- Carries the front end of an 8 mm guide rod on a height-adjustable gliding foot.
- Datum: centre of the rod's front end face; y back along the rod, z up.
- The rod has an M4 thread in its end, 10 mm deep.
- A coil spring, 10.5 mm outside, surrounds the rod and presses forwards with up to 9.5 N; its seat must lie at y = 8.
- The gliding foot stands on a strip at z = -28.5. It has a sole 5 mm high and 11 mm across, a 3 mm lock nut and an M6 stem 13 mm long above the sole. It is centred at y = 2.
- Load: 95 N down if the machine's head stalls.
- A clear shield passes at y = -8.
- Splashes of salt buffer; 500 a year.

The block joins a horizontal rod to a vertical thread, so a plain rectangle of 6061 is enough: 14 x 12 x 25 mm, milled, tumbled and anodised. At 14 mm wide it gives the 10.5 mm spring a full seat.

The rod enters 8 mm deep in an 8.05 mm bore and stops on a 4 mm web. An M4 screw through the web draws it home, and an M3 screw from above keeps the block from turning on the rod. The front face is at y = -4, which leaves 4 mm to the shield for the screw's head.

The underside lies 17 mm below the rod's axis. That leaves 11.5 mm above the strip: 5 for the sole, 3 for the nut and 3.5 between them. The stem then has 6.5 mm in the M6 thread, ample for 95 N. The thread is 8 mm deep, which lets the foot go in by 1.5 mm more for levelling, and ends short of the rod's bore.

The model, in OpenSCAD:

```openscad
/* Foot block. The origin is the middle of its underside, 2 behind and 17 below the centre of the rod's front end face. */

$fn = 96;

SEAT_Z = 102;
ROD_D = 8;
Y_ROD_Z = 3;
SHOE_W = 14;
SHOE_T = 12;
SHOE_BOTTOM = 88;
SHOE_TOP = 113;
SHOE_WEB = 4;
SHOE_ROD_Z = SEAT_Z + Y_ROD_Z - SHOE_BOTTOM;
SHOE_H = SHOE_TOP - SHOE_BOTTOM;
GLIDE_THREAD = 6;
eps = 0.01;

// A tapped hole up from the origin, at the major diameter with the core drilled on.
module tap(d, pitch, depth) {
    translate([0, 0, -eps])
        cylinder(d = d, h = depth + eps);
    translate([0, 0, -eps])
        cylinder(d = d - pitch, h = depth + 3 * pitch + eps);
}

module shoe() {
    difference() {
        translate([-SHOE_W / 2, -SHOE_T / 2, 0])
            cube([SHOE_W, SHOE_T, SHOE_H]);

        // rod seat and its screw hole
        translate([0, SHOE_T / 2 + eps, SHOE_ROD_Z])
            rotate([90, 0, 0]) {
                cylinder(d = ROD_D + 0.05, h = SHOE_T - SHOE_WEB + eps);
                cylinder(d = 4.3, h = SHOE_T + 2 * eps);
            }

        // glide thread
        tap(GLIDE_THREAD, 1, 8);

        // M3 thread from the top into the rod seat
        translate([0, SHOE_WEB / 2, SHOE_H])
            rotate([180, 0, 0])
                tap(3, 0.5, 5);
    }
}

shoe();
```
